Driving a pool robot's wheel, this gear turns at 110 rpm in either direction, passes 1.5 N m in rated use and must survive 2.25 N m when the wheel jams. It meshes with an inner ring of 70 teeth, module 2, 20° pressure angle, profile shift 0.3, at 56 mm centres; measured outward from the wheel's inboard face, the ring is 20 mm deep with a web at its end, its tooth spaces narrowing toward the web with a draft of 0.6° a flank, and the 8 mm motor shaft ends at 12.5 mm with two flats 6 mm apart and 14 mm long and an M4 thread for a screw whose head is 3.1 mm high. The gear runs wet, in chlorinated water with fine grit and no grease, and 40,000 are made a year.

A 5:1 step on 56 mm centres at module 2 needs 14 teeth. A profile shift of 0.3, matching the ring, thickens their roots. Acetal runs wet and unlubricated, and moulding forms teeth and flats together. Chlorine slowly attacks acetal from the surface, so the gear needs a copolymer grade, and its life in dosed pool water is still to be proved.

In a jam the tooth force is 2.25 N m / 14 mm = 161 N. Over a 15 mm face, with a form factor of 0.3, the root sees 161 / (15 × 2 × 0.3) = 18 MPa. Root fillets of 0.75 mm keep the stress from peaking.

A solid gear would shrink unevenly, so it is cored from one face. That leaves a 2.5 mm rim and a rib under every second tooth to carry the load to the hub.

The bore has 0.14 mm of play a side at its mouth and almost none at its end, so it centres as the screw draws it on. The 2.5 mm end wall takes the screw; its head ends at 18.1 mm, clear of the web.

The part in CadQuery (millimetres):

```python
"""Drive pinion."""

import math
import cadquery as cq

RIB = 1.6
FINE_DRAFT = 0.6
MODULE, SHIFT, BACKLASH = 2, 0.3, 0.3
PINION_TEETH = 14
GEAR_W, GEAR_END, GEAR_RIM, ROOT_FILLET = 15, 2.5, 2.5, 0.75
SHAFT_D = 8
SHAFT_FLATS = 6
END_THREAD = 4


def tan(degrees):
    return math.tan(math.radians(degrees))


def polar(radius, degrees):
    return radius * math.cos(math.radians(degrees)), radius * math.sin(math.radians(degrees))


def gear_outline(teeth, tip, root, play):
    """Involute teeth with a tooth on +x; play thins them on the pitch circle."""
    pitch, angle = MODULE * teeth / 2, math.radians(20)
    base = pitch * math.cos(angle)

    def half(r):
        a = math.acos(min(base / r, 1))
        return math.degrees((math.pi * MODULE / 2 + 2 * SHIFT * MODULE * math.tan(angle) - play) / (2 * pitch) + math.tan(angle) - angle - math.tan(a) + a)

    middle = (root + tip) / 2
    outline = cq.Workplane("XY").moveTo(*polar(root, -half(root)))
    for k in range(teeth):
        at = 360 / teeth * k
        outline = (
            outline.threePointArc(polar(middle, at - half(middle)), polar(tip, at - half(tip)))
            .lineTo(*polar(tip, at + half(tip)))
            .threePointArc(polar(middle, at + half(middle)), polar(root, at + half(root)))
        )
        if k < teeth - 1:
            outline = outline.lineTo(*polar(root, at + 360 / teeth - half(root)))
    return cq.Face.makeFromWires(outline.close().val())


def pinion_outline(teeth):
    pitch = MODULE * teeth / 2
    outline = gear_outline(teeth, pitch + (1 + SHIFT) * MODULE, pitch - (1.25 - SHIFT) * MODULE, BACKLASH / 2)
    return outline.fillet2D(ROOT_FILLET, [v for v in outline.Vertices() if math.hypot(v.X, v.Y) < pitch])


def flatted_round(gap):
    return cq.Sketch().circle(SHAFT_D / 2 + gap).rect(SHAFT_FLATS + 2 * gap, 2 * SHAFT_D, mode="i")


def shaft_socket():
    """The bore, lead-in and screw hole of whatever sits on an 8 mm shaft end with two flats."""
    bore = cq.Workplane("XY").placeSketch(flatted_round(0.14)).extrude(GEAR_W - GEAR_END, taper=FINE_DRAFT)
    lead_in = cq.Solid.makeCone(SHAFT_D / 2 + 0.7, SHAFT_D / 2, 0.7)
    screw_hole = cq.Workplane("XY").circle((END_THREAD + 0.4) / 2).extrude(GEAR_W + 1)
    return bore.union(cq.Workplane(obj=lead_in)).union(screw_hole)


teeth = PINION_TEETH

rim = MODULE * (teeth / 2 - 1.25 + SHIFT) - GEAR_RIM
hub = (SHAFT_D + 5.2) / 2
depth = GEAR_W - GEAR_END
narrowing = depth * tan(FINE_DRAFT)

part = cq.Workplane(obj=cq.Solid.extrudeLinear(pinion_outline(teeth), cq.Vector(0, 0, GEAR_W), FINE_DRAFT))

pocket = (
    cq.Workplane("XZ")
    .polyline([(hub - narrowing, 0), (rim, 0), (rim - narrowing, depth), (hub, depth)])
    .close()
    .revolve(360, (0, 0, 0), (0, 1, 0))
)
part = part.cut(pocket)

rib = (
    cq.Workplane("YZ", origin=(SHAFT_D / 2, 0, 0))
    .polyline([(narrowing - RIB / 2, 0), (RIB / 2 - narrowing, 0), (RIB / 2, depth), (-RIB / 2, depth)])
    .close()
    .extrude(rim + 1 - SHAFT_D / 2)
)
ribs = teeth // 2
for k in range(ribs):
    part = part.union(rib.rotate((0, 0, 0), (0, 0, 1), 360 / ribs * k))

result = part.cut(shaft_socket())
```
